On this indoor cargo robot a vertical M12 rod guides each drive wheel's suspension spring and takes its end stops. Please design the bracket that holds the rod's upper end in the welded steel frame.

Datum is the rod's axis, at the underside of the frame's level top plate. The rod is clamped by a nut on each side of your bracket, and the lower nut bears 31 mm below the datum. A vertical cross wall has its face 79 mm behind the axis. Top plate and wall are both 4 mm steel and may be slotted. Ahead of the rod there is room for 50 mm. A spanner must get at the upper nut from the side.

The spring pushes up with 315 N at rest. If the robot hangs up with its drive wheels on a ridge, the stop pushes up with 1.2 kN. Two per robot, 1,000 a year.

The rod pushes up between two things that can hold it: the wall behind and the plate above. One bent strip reaches both. It is laser cut from S235, 54 mm wide and 6 mm thick, and bent once, so it welds straight into the frame.

The level leg runs back to the wall. The upright leg, its front face 38 mm ahead of the rod, goes up to the top plate. The level leg is thus held at both ends instead of hanging from the wall alone.

Taken as hinged at its ends, it bends with 1,200 × 35 × 79/114 = 29 N m. At the 13 mm rod hole the section is 41 × 6²/6 = 246 mm³, so the stress is 118 MPa. In 4 mm sheet it would be 266 MPa, above the steel's 235.

The sides stay open for the spanner. A tab at each end, 20 mm long, sets the bracket's place before welding.

The model, in CadQuery:

```python
"""Spring hanger. The rod's axis is at x = y = 0, and +y points back to the wall.
z counts from the floor, so the datum, the top plate's underside, lies at z = 339."""

import cadquery as cq

CLEAR = {3: 3.4, 4: 4.5, 5: 5.5, 6: 6.6, 8: 9, 10: 11, 12: 13}  # clearance holes, ISO 273

BASE_H = 383
FRAME_T = 4
WING_Y = 224
BAR = 40
FRAME_TOP = BASE_H - BAR
WALL_TOP = FRAME_TOP - FRAME_T
HANGER_T = 6
HANGER_AHEAD = 38
SPRING_Y = 145
HANGER_Z = 308
TAB_L = 20
TAB_OUT = FRAME_T - 0.5

back = WING_Y - SPRING_Y
inner_y = -HANGER_AHEAD + HANGER_T
inner_z = HANGER_Z + HANGER_T

# bent sheet
hanger = (
    cq.Workplane("YZ")
    .polyline([
        (-HANGER_AHEAD, WALL_TOP),
        (-HANGER_AHEAD, HANGER_Z),
        (back, HANGER_Z),
        (back, inner_z),
        (inner_y, inner_z),
        (inner_y, WALL_TOP),
    ])
    .close()
    .extrude(27, both=True)
)
hanger = (
    hanger.edges("|X")
    .edges(cq.selectors.NearestToPointSelector((0, -HANGER_AHEAD, HANGER_Z)))
    .fillet(2 * HANGER_T)
)
hanger = (
    hanger.edges("|X")
    .edges(cq.selectors.NearestToPointSelector((0, inner_y, inner_z)))
    .fillet(HANGER_T)
)

# tabs into the wing and the top plate
wing_tab = cq.Workplane("XY", origin=(0, back, HANGER_Z)).box(
    TAB_L, TAB_OUT, HANGER_T, centered=(True, False, False)
)
top_tab = cq.Workplane("XY", origin=(0, -HANGER_AHEAD, WALL_TOP)).box(
    TAB_L, HANGER_T, TAB_OUT, centered=(True, False, False)
)
hanger = hanger.union(wing_tab).union(top_tab)

# rod hole
hanger = hanger.faces("<Z").workplane(origin=(0, 0, HANGER_Z)).hole(CLEAR[12])

result = hanger
```
